In a running biped, this part joins the hip pitch drive to the two arms that hold the leg's roll axis. Datum: the drive's output face and axis.
- Output: pilot 70 mm, 2.5 mm high; twelve M6 threads on a 90 mm circle; one 6 mm dowel on that circle, on the x axis.
- The arms lie against faces 56 mm either side of the axis. Their holes are 12.5 mm out from the output face: M6 at 0 and ±23 mm, 6 mm dowels at ±35 mm.
- A fixed ridge round the output, radius 53.5 to 67.5 mm, stands 5.5 mm proud. Its two gaps suit stops at 42° and 222° from x, padded on both flanks with 4 mm polyurethane. Travel is 145°.
- An 8 mm cable leaves the hollow drive and runs out along x.
- Between the arms a drum of 122 mm diameter turns about the roll axis, 82 mm out from the output face.
- Load: 2200 N at the roll axis, 82 mm out, with 378 N·m about it through one arm; 319 N·m from the drive.
- Four a year.

The base must turn a round output into two parallel faces 112 mm apart, and stop the hip as well. I mill it from 7075: a plate 13 mm thick on a 6 mm boss, which lifts it 0.5 mm clear of the ridge.

Two dogs grow from the boss. Three would need 3 × 145° of free travel, more than a turn. Each flank has a 3 mm deep pocket, so a pad stands 1 mm proud and the lip takes what would crush it. The plate's 140 mm corner circle backs the dogs, whose tips reach 67 mm radius.

The arm threads pass between the output screws' counterbores with nearly 3 mm of metal. The roll torque puts 378 / 0.07 = 5.4 kN on each dowel of that arm, or 190 MPa of shear, without counting friction. The dowel holes are reamed with the arms.

A channel 10 wide and 9 deep takes the cable. The roll drum passes 82 - 61 - 19 = 2 mm from the plate, so the output screws are sunk, leaving 9.5 mm under their heads.

CAD program (FreeCAD, mm):

```python
"""Yoke base. Lies on the hip pitch output; the arms are screwed to its two edges.

z = 0 is the output face and z points into the drive, so the base reaches from 0 to -19."""

import math
import FreeCAD as App
import Part
from FreeCAD import Vector

OUT = Vector(0, 1, 0)
IN = Vector(0, -1, 0)
UP = Vector(0, 0, 1)
DOWN = Vector(0, 0, -1)
LEAD_IN = 0.5
DOWEL_FIT = 0.02
YOKE_DOWEL_DEPTH = 7.5
DRILL_POINT = 118
PITCH = {3: 0.5, 4: 0.7, 5: 0.8, 6: 1, 8: 1.25, 10: 1.5, 18: 0.5}
CLEAR = {3: 3.4, 4: 4.5, 5: 5.5, 6: 6.6, 8: 9, 10: 11}
COUNTERBORE = {3: 6.5, 4: 8, 5: 9.5, 6: 11}


class Drive:
    """Sizes of a frameless motor with its compound planetary reducer."""

    def __init__(self, boss, pilot, out_circle, out_count, out_screw):
        self.boss = boss
        self.pilot = pilot
        self.out_circle = out_circle
        self.out_count = out_count
        self.out_screw = out_screw


LARGE = Drive(boss=104, pilot=70, out_circle=90, out_count=12, out_screw=6)
LONG_GRIP = 9.5
YOKE_CHANNEL = (10, 9)
YOKE_GAP = 56
YOKE_BASE_T = 13
YOKE_SCREWS = (-23, 0, 23)
YOKE_DOWELS = (-35, 35)
YOKE_STEP, YOKE_BASE_D, YOKE_BASE_LENGTH = 6, 140, 116
DOG_WIDTH = 14
PAD_T = 4
PAD_PROUD = 1
PAD_LIP = 1.5
PAD_CORNER = 1.6


class Stop:
    """The boss by which a link lies on a drive's output, and the dogs that stand out from it."""

    def __init__(self, boss, height, reach, angles):
        self.boss = boss
        self.height = height
        self.angles = angles
        self.tip = boss / 2 + reach


PITCH_STOP = Stop(LARGE.boss - 1, YOKE_STEP, 15.5, (42, 222))


def polar(radius, angle):
    return radius * math.cos(math.radians(angle)), radius * math.sin(math.radians(angle))


def mouth(at, out):
    """A place on a face, with the direction that points out of the material."""
    return Vector(*at), out


def circle_of(diameter, angles, z, out=UP):
    return [mouth((*polar(diameter / 2, a), z), out) for a in angles]


def spaced(count):
    """Evenly spaced angles that straddle the x axis."""
    return [180 / count + k * 360 / count for k in range(count)]


def raised(mouths, height):
    return [(at + out * height, out) for at, out in mouths]


def drill(mouths, diameter, depth):
    return [Part.makeCylinder(diameter / 2, depth, at, out * -1) for at, out in mouths]


def countersink(mouths, diameter, hole):
    return [Part.makeCone(diameter / 2, hole / 2, (diameter - hole) / 2, at, out * -1) for at, out in mouths]


def tap_blind(mouths, size, depth):
    """A blind thread, drilled three pitches deeper."""
    return drill(mouths, size, depth) + drill(mouths, size - PITCH[size], depth + 3 * PITCH[size])


def dowel_hole(mouths, size, depth, fit=DOWEL_FIT):
    """A blind reamed hole, with room under the reamer."""
    return drill(mouths, size - fit, depth) + drill(mouths, size - 0.2, depth + 1)


def pull_dowel_hole(mouths, depth):
    """Drilled through the mating piece with a twist drill, whose point it ends in."""
    point = 2.9 / math.tan(math.radians(DRILL_POINT / 2))
    return dowel_hole(mouths, 6, depth) + [
        Part.makeCone(2.9, 0, point, at, out * -1) for at, out in raised(mouths, -depth - 1)]


def counterbore(mouths, size, sunk, depth):
    return drill(mouths, CLEAR[size], depth) + drill(mouths, COUNTERBORE[size], sunk)


def seat(mouths, diameter, depth):
    """A fitting bore with its lead-in."""
    return drill(mouths, diameter, depth) + countersink(mouths, diameter + 2 * LEAD_IN, diameter)


def output_screws(d, z=0):
    return circle_of(d.out_circle, spaced(d.out_count), z, DOWN)


def output_dowel(d, z=0, out=DOWN):
    return circle_of(d.out_circle, [180], z, out)


def output_mount(d, thickness, grip):
    """Pilot, dowel hole and counterbores of a piece that lies on a drive's output."""
    return (seat([mouth((0, 0, 0), UP)], d.pilot, thickness)
            + counterbore(output_screws(d, -thickness), d.out_screw, thickness - grip, thickness)
            + drill(output_dowel(d, out=UP), d.out_screw, thickness))


def dog_outline(stop):
    """Each dog has a pocket in either flank, between the boss and the lip at its tip."""
    radius = stop.boss / 2
    r = PAD_CORNER
    half = DOG_WIDTH / 2
    flank = half - (PAD_T - PAD_PROUD)
    tip = stop.tip
    lip = tip - PAD_LIP
    # centre of the round between boss and flank
    cy = flank + r
    cx = math.sqrt((radius + r) ** 2 - cy ** 2)
    centre = Vector(cx, cy, 0)
    inward = centre * (-1 / centre.Length)
    middle = inward + IN
    middle.normalize()
    on_boss = centre + inward * r
    on_round = centre + middle * r
    diagonal = r * math.sqrt(0.5)

    edges = []
    for angle in stop.angles:
        turn = App.Rotation(UP, angle)

        def at(x, y):
            return turn.multVec(Vector(x, y, 0))

        edges += [
            Part.Arc(at(on_boss.x, -on_boss.y), at(on_round.x, -on_round.y), at(cx, -flank)),
            Part.LineSegment(at(cx, -flank), at(lip - r, -flank)),
            Part.Arc(at(lip - r, -flank), at(lip - r + diagonal, diagonal - cy), at(lip, -cy)),
            Part.LineSegment(at(lip, -cy), at(lip, -half)),
            Part.LineSegment(at(lip, -half), at(tip, -half)),
            Part.LineSegment(at(tip, -half), at(tip, half)),
            Part.LineSegment(at(tip, half), at(lip, half)),
            Part.LineSegment(at(lip, half), at(lip, cy)),
            Part.Arc(at(lip, cy), at(lip - r + diagonal, cy - diagonal), at(lip - r, flank)),
            Part.LineSegment(at(lip - r, flank), at(cx, flank)),
            Part.Arc(at(cx, flank), at(on_round.x, on_round.y), at(on_boss.x, on_boss.y)),
            # the boss, round to the opposite dog
            Part.Arc(at(on_boss.x, on_boss.y), at(0, radius), at(-on_boss.x, on_boss.y)),
        ]
    return Part.Face(Part.Wire([e.toShape() for e in edges]))


def yoke_base_holes(places):
    """Holes in both edges of the yoke's base."""
    return [m for end in (-1, 1) for m in on_flank([(x, -YOKE_STEP - YOKE_BASE_T / 2) for x in places], end * YOKE_GAP)]


def on_flank(points, y):
    """Mouths at points (x, z) on the face at y, looking away from the drive's axis."""
    return [mouth((x, y, z), OUT if y > 0 else IN) for x, z in points]


face = -YOKE_STEP - YOKE_BASE_T
base = Part.makeCylinder(YOKE_BASE_D / 2, YOKE_BASE_T, Vector(0, 0, face))
base = base.common(Part.makeBox(YOKE_BASE_LENGTH, 2 * YOKE_GAP, YOKE_BASE_T,
                                Vector(-YOKE_BASE_LENGTH / 2, -YOKE_GAP, face)))
base = base.fuse(dog_outline(PITCH_STOP).extrude(DOWN * PITCH_STOP.height)).removeSplitter()
base = base.cut(Part.makeBox(YOKE_BASE_LENGTH, YOKE_CHANNEL[0], YOKE_CHANNEL[1],
                             Vector(-YOKE_BASE_LENGTH / 2, -YOKE_CHANNEL[0] / 2, face)))

holes = output_mount(LARGE, -face, LONG_GRIP)
holes += tap_blind(yoke_base_holes(YOKE_SCREWS), 6, 11.5)
holes += pull_dowel_hole(yoke_base_holes(YOKE_DOWELS), YOKE_DOWEL_DEPTH)
for hole in holes:
    base = base.cut(hole)

result = base.removeSplitter()
Part.show(result)
```
